- A blank label for the front of a contactor. The fitter writes on it, and must be able to remove and refit it.
- Datum: centre of the recess in the front cover, at the cover's face.
- Recess: 17.4 mm long, 8.2 high and 0.9 deep.
- At each end a slot goes through its floor, 3.4 mm high, running from 8.7 to 7.2 mm from the centre.
- The outer wall of each slot ends in a rear-facing ledge 6 mm deep. Free depth ends at 7.7 mm.
- A 6 mm high notch at the right end admits a small screwdriver. It runs 1.1 mm beyond the recess and is 0.9 mm deep, like the recess.
- Load: finger pressure and prying only. Indoor cabinet, up to 55 °C.
- Quantity: 300,000 a year.

Removal by hand matters as much as holding, so the catches must release under a pull. I mould plate and legs together in unfilled PA6, which bends without cracking.

The plate is 17.2 x 8 x 1 mm. It leaves 0.1 mm all round and stands 0.1 mm proud of the cover. Its front edges are rounded 0.2 mm.

One leg at each end, 3 mm wide on the left, 2 mm on the right and about 0.7 mm thick, reaches through the slot. Its barb stands out 0.5 mm and overlaps the ledge by 0.4 mm. Over about 5.5 mm of free leg the strain is 1.5 x 0.7 x 0.4 / 5.5² = 1.4%. The barbs slope on both sides: the long rear slope leads them in, and the short front slope lets the tag pry out. The legs end at 7.4 mm, inside the free depth.

The tag pries out at its right end. Its back and the notch's floor both lie 0.9 mm deep, so under a plain plate a blade would have no gap to enter, and 0.1 mm proud is too little for a fingernail. The plate's back is therefore relieved above and below the right leg, 0.5 mm deep and 0.8 mm in from the right end, which leaves the plate 0.5 mm thick there. The right leg is 2 mm wide, so the notch has (6 - 2) / 2 = 2 mm free on each side of it; a 3 mm leg would leave 1.5 mm. A 1.5 mm wide blade fits beside the leg with 0.5 mm to spare, gets under the plate and levers on the notch's outer edge.

The part in CadQuery (millimetres):

```python
"""Marker tag. x counts to the right, y back from the cover's face, z up; the recess's centre is at x = -11.7, y = 0, z = 0."""

import cadquery as cq

DRAFT = 0.5
COVER_T = 1
TAG_X = (-20.3, -3.1)
TAG_H = 8
TAG_BACK = 0.9
TAG_CATCH, TAG_CREST, TAG_LEG, TAG_BARB = 6, 6.3, 3, 0.5
PRY_LEG, PRY_GAP, PRY_REACH = 2, 0.5, 0.8

tag = (
    cq.Workplane("XZ", origin=(sum(TAG_X) / 2, TAG_BACK, 0))
    .rect(TAG_X[1] - TAG_X[0], TAG_H)
    .extrude(COVER_T, taper=DRAFT)
    .faces("<Y")
    .edges()
    .fillet(0.2)
)

for x, s in zip(TAG_X, (1, -1)):  # snap legs, with barbs sloped both ways so that it pries out
    leg = (
        cq.Workplane("XY")
        .polyline([
            (x, 0.5),
            (x, TAG_CATCH - 0.05),
            (x - s * TAG_BARB, TAG_CREST),
            (x - s * TAG_BARB, TAG_CREST + 0.2),
            (x + s * 0.1, TAG_CREST + 1.1),
            (x + s * 0.65, TAG_CREST + 1.1),
            (x + s * 0.75, 0.5),
        ])
        .close()
        .extrude(TAG_LEG / 2, both=True)
    )
    tag = tag.union(leg)

# One cut above and one below narrow the right leg and relieve the plate's back, so that a blade gets under it
relief = (
    cq.Workplane("XZ", origin=(TAG_X[1], TAG_BACK - PRY_GAP, 0))
    .pushPoints([(0, (PRY_LEG + TAG_H) / 2), (0, -(PRY_LEG + TAG_H) / 2)])
    .rect(2 * PRY_REACH, TAG_H)
    .extrude(-TAG_CREST - 2)
)
tag = tag.cut(relief)

result = tag
```
